The back half of a toy robot's left leg, from hip to heel, with a roller hidden in the foot. x is to the figure's left, y backward, z up from the floor under its centre, in mm.

- The front half meets it at y = 0; its outline and wall there are supplied, with a tongue 0.95 wide and 1.2 high.
- Posts 5.4 across end at x/z/y 32/72/−5, 23.4/24/−11 and 50.2/24/−11, for 2.6 × 8 screws with 4.9 heads.
- The hip axis runs along x at z 69.5. The torso's bore is 12.25 wide, from x 7 to 12.3. A 6 mm square on the front half passes the pivot's 2.8 end wall.
- A sole plate lies at z 3.6 to 5.6, its rear edge a half ellipse of 30.65 by 30.25 about x 36.8.
- A 3 × 30 pin, centred at x 36.8, y 16.5, z 8, carries a roller 22 wide and 16 across; hold the pin down.
- Rocking back on the roller, the heel must land within 4 degrees.
- 90 N at the foot; 100,000 yearly.

The leg has to hold a sole, a roller pin and a hip pivot with only three screws, so closing this half must trap the rest. It is moulded in ABS and draws straight back.

A groove inside the foot slides over the sole's edge. Two webs, 1.5 mm thick, come to 0.065 mm above the pin on either side of the roller. They rise to z 24, where they join the lower screw wells, so the floor's push goes into the boot.

The wells are 5.6 mm wide and end in cups that take the posts 1.2 mm deep.

At the hip is half of a 12 mm journal with a flange of 8.1 mm radius, notched 6.25 mm wide for the square. With 90 N acting 24.5 mm out, the whole journal sees 2,205 / 139 = 16 MPa.

The foot's rim is 1.8 mm off the floor at the parting, but dips at the heel to 0.9 mm. That lies 15.9 mm behind the roller's contact, so it lands after about 3 degrees.

The model, in FreeCAD:

```python
"""Left leg rear."""

import math
import FreeCAD as App
import Part
from FreeCAD import Vector

WALL = 2.2
SLOPE = math.tan(math.radians(1.5))  # draft of the skins
RIB_DRAFT = 0.8
RIB_SLOPE = math.tan(math.radians(RIB_DRAFT))
CONE = math.tan(math.radians(4))  # ring faces that lie along the pull lean by this
PLAY = 0.25
LIP_H, LIP_W = 1.2, 0.95
POST_R = 2.7
WELL_R = 2.8
WELL_WALL = 1.4
WELL_FLOOR = 1.8
CUP = 1.2
JOURNAL_R, JOURNAL_BORE_R, COLLAR, FLANGE_R, FLANGE_T, STUB = 6, 3.9, 7.2, 8.1, 1.8, 6
JOURNAL_END = 2.8  # the wall that closes the journal, round the root of the front half's square
NOTCH_DISH = 1  # depth of the cone that dishes that wall on a rear shell
PELVIS_X = 7
HIP_Z = 69.5
HIP_X = 12.3
THIGH = [
    (29, 48.4, 0.56), (38.6, 50, 0.58), (46, 55, 0.6), (48.7, 62.4, 0.6), (48.3, 69.6, 0.57), (46.2, 78, 0.54),
    (42.6, 84.2, 0.53), (38.6, 87.5, 0.54), (33, 88.4, 0.55), (27, 87.3, 0.55), (21.6, 85, 0.55), (16.8, 81.5, 0.55),
    (13.7, 76.6, 0.56), (12.9, 70, 0.57), (12.8, 62, 0.53), (12.9, 56.6, 0.49), (15.2, 51.8, 0.48), (20.5, 49, 0.52),
]
THIGH_CROWN, THIGH_DEPTH = (32.5, 69), 17.6
KNEE_ROWS = [
    (32, 13.6, 59, 22, 21), (40, 13.4, 59, 22, 21), (47, 14, 57.8, 21.2, 20.4),
    (53, 16.2, 55.7, 19.4, 19), (58, 20, 52.7, 17, 17), (62, 24.4, 49, 14, 14), (65, 30, 43, 9, 9),
]
BOOT_ROWS = [
    (7, 5.8, 67.8, 35.8, 30.4), (14, 7, 66.3, 34.8, 29.2), (21, 7.9, 64.9, 29.8, 27.4),
    (28, 9.1, 63.2, 26.4, 25.6), (35.4, 11, 61, 24.2, 23.4),
]
LEG_ROOM_ROWS = [
    (-1, 6.8, 66.8, 35, 29.6), (6, 7.7, 65.9, 34.2, 28.6), (13, 9, 64.3, 32.8, 27.2), (20, 10.1, 62.8, 27.9, 25.4),
    (27, 11.6, 60.9, 24.2, 23.3), (34, 15.2, 57.3, 20.4, 19.4), (41, 15.7, 56.7, 19.7, 18.7),
    (48, 16.6, 55.2, 18.7, 18), (54, 19.4, 52.7, 16.6, 16.3), (60, 25.4, 47.8, 12.6, 12.6),
]
FOOT_X, FOOT_HALF_W, TOE, HEEL = 36.8, 32.8, 38, 32.4
RIM_Z, RIM_TOP, TOE_BAND_TOP = 1.8, 9, 17
HEEL_SKID = [(8, 0.5), (14, RIM_Z)]  # the rim dips at the heel, and catches the figure when it rocks back
KEEPER_X, KEEPER_TOP = 13.4, 24  # the webs over the roller's pin run up into the lower screw wells
LEG_SCREWS = [(32, 72, -5), *((FOOT_X + side * KEEPER_X, KEEPER_TOP, -11) for side in (-1, 1))]
SOLE_Z, SOLE_T, SOLE_INSET = 3.6, 2, 1.9
ROLLER_Y = (-19, 16.5)
ROLLER_R = 8
AXLE_D = 3
FORWARD = Vector(0, -1, 0)
HIP = Vector(HIP_X, 0, HIP_Z)
HIP_BEARING = HIP_X - PELVIS_X
THRUST = 0.35  # between a flange and its wall


def both_sides(half):
    """A closed outline from its left half, which runs upward."""
    return [*half, *((-x, z) for x, z in half[::-1])]


def drawn(corners, x, depth, taper):
    """A block within corners (x, z), drawn forward from the parting; it narrows on the way by taper."""
    near = [Vector(x + u, 0, z) for u, z in corners]
    inset = depth * math.tan(math.radians(taper))
    far = [point + way * inset + FORWARD * depth for point, way in zip(near, inward(near))]
    return Part.makeLoft([Part.makePolygon(ring + ring[:1]) for ring in (near, far)], True, True)


def peg(x, z, radius, tip, root, slope=RIB_SLOPE):
    """A round pin along y, of that radius at its tip and thicker toward its root."""
    length, seat, way = abs(root - tip), Vector(x, tip, z), Vector(0, root - tip, 0)
    if slope:
        return Part.makeCone(radius, radius + slope * length, length, seat, way)
    return Part.makeCylinder(radius, length, seat, way)


def rib(x, z, width, height, tip, root, slope=RIB_SLOPE):
    """A block along y, of that size at its tip and thicker toward its root."""
    ends = []
    for y, more in ((tip, 0), (root, slope * abs(root - tip))):
        w, h = width / 2 + more, height / 2 + more
        corners = [(-w, -h), (w, -h), (w, h), (-w, h), (-w, -h)]
        ends.append(Part.makePolygon([Vector(x + u, y, z + v) for u, v in corners]))
    return Part.makeLoft(ends, True, True)


def turned(*profile):
    """A (radius, height) profile turned about the hip's axis into its front half."""
    points = [HIP + Vector(height, 0, -radius) for radius, height in profile]
    return Part.Face(Part.makePolygon(points + points[:1])).revolve(HIP, Vector(-1, 0, 0), 180)


def behind(body):
    return body.mirror(Vector(0, 0, 0), Vector(0, 1, 0))


def inward(ring):
    """For each corner of an anticlockwise outline, the step that moves both its sides in by 1."""
    steps = []
    for a, b, c in zip(ring[-1:] + ring[:-1], ring, ring[1:] + ring[:1]):
        before, after = [(q - p).normalize().cross(Vector(0, 1, 0)) for p, q in ((a, b), (b, c))]
        steps.append((before + after) * (1 / (1 + before.dot(after))))
    return steps


def softened(ring, passes):
    for _ in range(passes):
        ring = [(a + b * 2 + c) * 0.25 for a, b, c in zip(ring[-1:] + ring[:-1], ring, ring[1:] + ring[:1])]
    return ring


def pillow(points, crown, depth, wall=0.0, flat=0.08, soften=2):
    """A cushion that rises from an outline of (x, z, fullness) to a small flat at its crown.
    Fullness 0.55 is an ellipse, 0.9 nearly square. With wall: the room inside it."""
    rim, top = [Vector(x, 0, z) for x, z, _ in points], Vector(crown[0], 0, crown[1])
    along = [0.0]
    for a, b in zip(rim, rim[1:] + rim[:1]):
        along.append(along[-1] + (b - a).Length)
    ways, rise = inward(rim), Vector(0, wall - depth, 0)
    rim = [point + way * wall for point, way in zip(rim, ways)]
    cheek = [point + (way * (SLOPE * rise.Length) + rise) * full for point, way, (*_, full) in zip(rim, ways, points)]
    brow = softened([top + (point - top) * (flat + full * (1 - flat)) + rise for point, (*_, full) in zip(rim, points)], soften)
    cap = softened([top + (point - top) * flat + rise for point in rim], 3 * soften)
    sections = []
    for t in (k / 8 for k in range(9)):
        ring = [
            a * (1 - t) ** 3 + (b * (1 - t) + c * t) * (3 * t * (1 - t)) + d * t**3
            for a, b, c, d in zip(rim, cheek, brow, cap)
        ]
        curve = Part.BSplineCurve()
        curve.interpolate(Points=ring, PeriodicFlag=True, Parameters=along)
        sections.append(Part.Wire([curve.toShape()]))
    return Part.makeLoft(sections, True, False, False, 8)


def even_spline(points, start, end, step):
    """A cubic spline through points at even steps of its parameter, with these derivatives at its ends."""
    count = len(points)
    ways = [start, *[Vector(0, 0, 0)] * (count - 2), end]
    for _ in range(40):
        for k in range(1, count - 1):
            ways[k] = ((points[k + 1] - points[k - 1]) * (3 / step) - ways[k - 1] - ways[k + 1]) * 0.25
    inner = [points[k] * 2 - points[k + 1] + (ways[k] * 2 + ways[k + 1]) * (step / 3) for k in range(1, count - 1)]
    poles = [points[0], points[0] + start * (step / 3), *inner, points[-1] - end * (step / 3), points[-1]]
    curve = Part.BSplineCurve()
    curve.buildFromPolesMultsKnots(poles, [4, *[1] * (count - 2), 4], [k * step for k in range(count)], False, 3)
    return curve.toShape()


def half_oval(a, b, depth):
    """An arch from a to b that leans in by the draft."""
    middle, half = (a + b) * 0.5, (b - a) * 0.5
    lean = SLOPE * depth / half.Length
    out = FORWARD * depth
    step, points = math.pi / 12, []
    for k in range(13):
        across, high = math.cos(k * step), math.sin(k * step)
        points.append(middle - half * (across * (1 - lean * high)) + out * high)
    return even_spline(points, half * lean + out, half * lean - out, step)


def evenly(rows, count):
    """Rows at even steps on smooth curves through the given ones, since a loft through uneven sections bulges."""
    steps = [math.dist(a, b) for a, b in zip(rows, rows[1:])]
    rates = [[(v - u) / h for u, v in zip(a, b)] for a, b, h in zip(rows, rows[1:], steps)]
    slopes = [[(p * k + q * h) / (h + k) for p, q in zip(a, b)] for a, b, h, k in zip(rates, rates[1:], steps, steps[1:])]
    first, last = ([1.5 * r - 0.5 * s for r, s in zip(rates[k], slopes[k])] for k in (0, -1))
    slopes, out = [first, *slopes, last], []
    for i in range(count):
        run, k = i * sum(steps) / (count - 1), 0
        while k < len(steps) - 1 and run > steps[k]:
            run, k = run - steps[k], k + 1
        t, h = run / steps[k], steps[k]
        out.append([
            a + (b - a) * t * t * (3 - 2 * t) + h * t * (1 - t) * (p * (1 - t) - q * t)
            for a, b, p, q in zip(rows[k], rows[k + 1], slopes[k], slopes[k + 1])
        ])
    return out


def vault(arches, ruled=False):
    """The solid under a loft through arches that stand on the parting."""
    roof = Part.makeLoft([Part.Wire([arch]) for arch in arches], False, ruled, False, 8)
    edges = sorted(roof.Edges, key=lambda edge: edge.CenterOfMass.z)
    rails = [edge for edge in edges if abs(edge.CenterOfMass.y) < 1e-4]
    arcs = [edge for edge in edges if edge.CenterOfMass.y < -1e-4]
    low, high = arcs[0], arcs[-1]
    chords = [Part.makeLine(arc.Vertexes[0].Point, arc.Vertexes[-1].Point) for arc in (low, high)]
    ends = [Part.Face(Part.Wire([arc, chord])) for arc, chord in zip((low, high), chords)]
    middle = low.CenterOfMass.x
    left = [edge for edge in rails if edge.CenterOfMass.x < middle]
    right = [edge for edge in rails if edge.CenterOfMass.x > middle]
    floor = Part.Face(Part.Wire([*left, chords[1], *right[::-1], chords[0]]))
    shell = Part.makeCompound([*roof.Faces, *ends, floor])
    shell.sewShape()
    return Part.Solid(shell)


def stack(rows, rear=False, ruled=False):
    """A loft upward through half ellipses (z, x0, x1, front depth, rear depth)."""
    rows = [(z, x0, x1, depths[rear]) for z, x0, x1, *depths in rows]
    rows = rows if ruled else evenly(rows, len(rows) + 4)
    return vault([half_oval(Vector(x0, 0, z), Vector(x1, 0, z), depth) for z, x0, x1, depth in rows], ruled)


def spot_on(edge, length):
    """The point at that length along an edge of the parting, and the way square to the edge there."""
    curve = edge.Curve
    point, way = curve.getD1(curve.parameterAtDistance(length, edge.FirstParameter))
    return point, way.cross(Vector(0, 1, 0)).normalize()


def spline(points):
    curve = Part.BSplineCurve()
    curve.interpolate(Points=points)
    return curve.toShape()


def lips(room, keep):
    """The rebates along the rim of a rear shell that take the tongues of the front shell."""
    rim = max(room.Faces, key=lambda face: face.CenterOfMass.y)
    near, far, more, height = -0.6, LIP_W + 0.16, 0.3, LIP_H + 0.15
    strips = []
    for edge in rim.OuterWire.Edges:
        size = edge.Length
        # the rim is walked with the room on the right, seen from the front
        point, out = spot_on(edge, size / 2)
        back = room.isInside(point + out * 0.3 + FORWARD * 0.1, 1e-6, False)
        side = -1 if back else 1
        runs = [[]]
        for length in range(3, round(size) - 2):
            point, _ = spot_on(edge, size - length if back else length)
            if keep(point):
                runs[-1].append(length)
            else:
                runs.append([])
        for run in (r for r in runs if len(r) > 4):
            lengths = [run[0] - more, *run[1:-1], run[-1] + more]
            spots = [spot_on(edge, size - length if back else length) for length in lengths]
            inner, outer = [[point + way * (side * d) for point, way in spots] for d in (near, far)]
            sides = [
                spline(inner), Part.makeLine(inner[-1], outer[-1]),
                spline(outer), Part.makeLine(outer[0], inner[0]),
            ]
            strips.append(Part.Face(Part.Wire(sides)).extrude(Vector(0, height, 0)))
    return strips


def wells(screws, root=45):
    """The rear shell's tubes round the screws; root = 0 gives only what stands beyond the parting."""
    return [peg(x, z, WELL_R + WELL_WALL, y - CUP, root) for x, z, y in screws]


def well_holes(screws):
    """For each screw: the cup that takes the post, the hole for the shank and the well for head and driver."""
    holes = []
    for x, z, y in screws:
        holes += [peg(x, z, POST_R + 0.15, y, y - CUP - 1), peg(x, z, 1.45, y - 0.5, y + 3, 0), peg(x, z, WELL_R, y + WELL_FLOOR, 45)]
    return holes


def journal(bearing, shoulder):
    """Half of a limb's pivot: thrust collar, journal and retaining flange."""
    neck, end = -bearing - THRUST, -bearing - THRUST - FLANGE_T
    lean = (FLANGE_R - JOURNAL_R) * CONE
    return turned(
        (0, 3), (shoulder, 3), (shoulder, PLAY + lean), (JOURNAL_R, PLAY), (JOURNAL_R, neck),
        (FLANGE_R, neck - lean), (FLANGE_R, neck - FLANGE_T + 2 * lean), (0, end),
    )


def journal_floor(bearing):
    """Where the inside of a journal's end wall lies from the bearing face."""
    return JOURNAL_END - bearing - THRUST - FLANGE_T


def stub_notch(bearing):
    """The gap in the end wall of a rear shell's journal that closes over the square's root, and the dish round it on whose rim the mould parts."""
    end = journal_floor(bearing) - JOURNAL_END
    gap = rib(HIP_X + end + JOURNAL_END / 2, HIP_Z, JOURNAL_END + 1, STUB + PLAY, (STUB + PLAY) / 2, -1)
    return [gap, behind(turned((0, end), (JOURNAL_R, end), (0, end + NOTCH_DISH)))]


def journal_bore(bearing, reach):
    floor = journal_floor(bearing)
    return turned((0, floor), (JOURNAL_BORE_R, floor + 0.3), (JOURNAL_BORE_R, reach), (0, reach + 0.3))


def pivot_ribs():
    """Two ribs inside a limb, which carry its pivot's bending into the shell."""
    return [rib(HIP_X + 6, HIP_Z - side * (COLLAR - 0.6), 12, 1.3, 1.6, 40) for side in (1, -1)]


def foot_rows(*levels):
    """Rows round the foot at (z, inset) from the outside of its rim."""
    return [(z, FOOT_X - FOOT_HALF_W + inset, FOOT_X + FOOT_HALF_W - inset, TOE - inset, HEEL - inset) for z, inset in levels]


def thigh(wall=0.0):
    return pillow(THIGH, THIGH_CROWN, THIGH_DEPTH, wall, soften=3)


def leg_skin():
    boot = stack(BOOT_ROWS, True)
    brim = [edge for edge in boot.Edges if edge.BoundBox.YMin < -0.1 and edge.CenterOfMass.z > BOOT_ROWS[-1][0] - 0.1]
    boot = boot.makeFillet(1.7, brim)
    rim = stack(foot_rows((0, 0), (TOE_BAND_TOP + 2, 0.5)), True, ruled=True)
    rim = rim.common(drawn(both_sides([*HEEL_SKID, (36, RIM_Z), (36, RIM_TOP)]), FOOT_X, 40, 0.7)).Solids[0]
    rim = rim.makeFillet(1.2, [edge for edge in rim.Edges if edge.BoundBox.YMin < -0.1 and edge.CenterOfMass.z > RIM_Z + 2])
    skin = stack(KNEE_ROWS, True)
    for body in (thigh(), boot, rim, journal(HIP_BEARING, COLLAR)):
        skin = skin.fuse(body)
    return skin.removeSplitter()


def leg_room(rear):
    return stack(LEG_ROOM_ROWS, rear).fuse(thigh(WALL)).removeSplitter().Solids[0]


def sole_groove():
    levels = (SOLE_Z - 0.5, 4.6), (SOLE_Z - 0.03, SOLE_INSET - 0.2), (SOLE_Z + SOLE_T + 0.03, SOLE_INSET - 0.2), (SOLE_Z + SOLE_T + 0.6, 5)
    return stack(foot_rows(*levels), True, ruled=True)


def axle_keepers(y):
    """Two deep webs that slide over the ends of a roller's axle as the leg is closed, and carry the floor's load into the boot."""
    way, foot = math.copysign(1, y), ROLLER_R + AXLE_D / 2 + 0.1
    return [rib(FOOT_X + side * KEEPER_X, (foot + KEEPER_TOP) / 2, 1.5, KEEPER_TOP - foot, y - way * 3.5, way * 45, slope=0.01) for side in (1, -1)]


def leg_lips():
    return lips(leg_room(False), lambda p: math.dist((p.x, p.z), (HIP_X + 3, HIP_Z)) > 7 and p.z > SOLE_Z + 5)


def make_left_leg_rear():
    room = behind(leg_room(True))
    room = room.cut([*wells(LEG_SCREWS), *axle_keepers(ROLLER_Y[1]), *pivot_ribs()])
    shell = behind(leg_skin()).cut(room)
    shell = shell.cut(behind(sole_groove()))
    shell = shell.fuse(wells(LEG_SCREWS, 0)).removeSplitter()
    shell = shell.cut(leg_lips())
    shell = shell.cut([behind(journal_bore(HIP_BEARING, 5)), *well_holes(LEG_SCREWS)])
    shell = shell.cut(stub_notch(HIP_BEARING))
    return shell.removeSplitter()


result = make_left_leg_rear()
Part.show(result)
```
